Two end caps close a battery tube. This part runs through the dry inside and holds them together; two inner ones and a third outside share the pull.

Measure from the front cap's inner face. There an M4 thread goes 7.2 mm into the cap. The rear cap's outer face is 248 mm away. The part passes that cap's 12 mm wall in a 4.2 mm hole, with an O-ring of 4 mm bore and 1.5 mm cord in a recess 6.3 mm across and 2.2 mm deep at the outer face. A 3 mm spacer washer with a 4.3 mm bore and an M4 lock nut, 5 mm high, follow. Between the caps a PVC sleeve, 4.1 mm inside and 5 mm outside, is glued onto the part over the first 235 mm. It keeps the steel off the lithium battery's pouch and leads, so the tube is never shut without it.

The O-ring must seal even when the joint is slack. A failing battery may raise the inside by 0.3 bar, which pulls 60 N here. The outer end sits in fresh water. Four a year.

The seal decides the form. An O-ring can't seal on a thread, so the rod is smooth 4 mm bright bar and threaded only at its ends. The ring grips the shank itself and needs no clamping force: the recess leaves (6.3 - 4) / 2 = 1.15 mm for its 1.5 mm cord, a squeeze of 23%.

The length adds up from the neighbours: 7 mm in the front cap, 248 mm to the rear face, 3 mm of washer and 5 mm of nut make 263 mm. At 265 mm the rod stands 2 mm proud of the nut.

Each thread is 8 mm long. At the rear it therefore starts 2 mm outside the cap, within the washer, and the O-ring stays on plain bar.

Stainless steel 316 suits the wet end. The pull gives 60 / 8.8 = 7 MPa on the thread's stress area, so 4 mm is ample. The bar is cut to length, chamfered 0.5 mm at both ends to start the die and the O-ring, and threaded.

CAD program (CadQuery, mm):

```python
"""Inner tie rod. Bright bar, threaded M4 at its ends only.

z = 0 is the rod's rear end, 258 mm from the front cap's inner face; the rod runs from there toward -z, to the front cap.
"""

import cadquery as cq

STAY_D = 4
STAY_L = 265

result = (
    cq.Workplane("XY")
    .circle(STAY_D / 2)
    .extrude(-STAY_L)
    .faces("<Z or >Z")
    .edges()
    .chamfer(0.5)
)
```
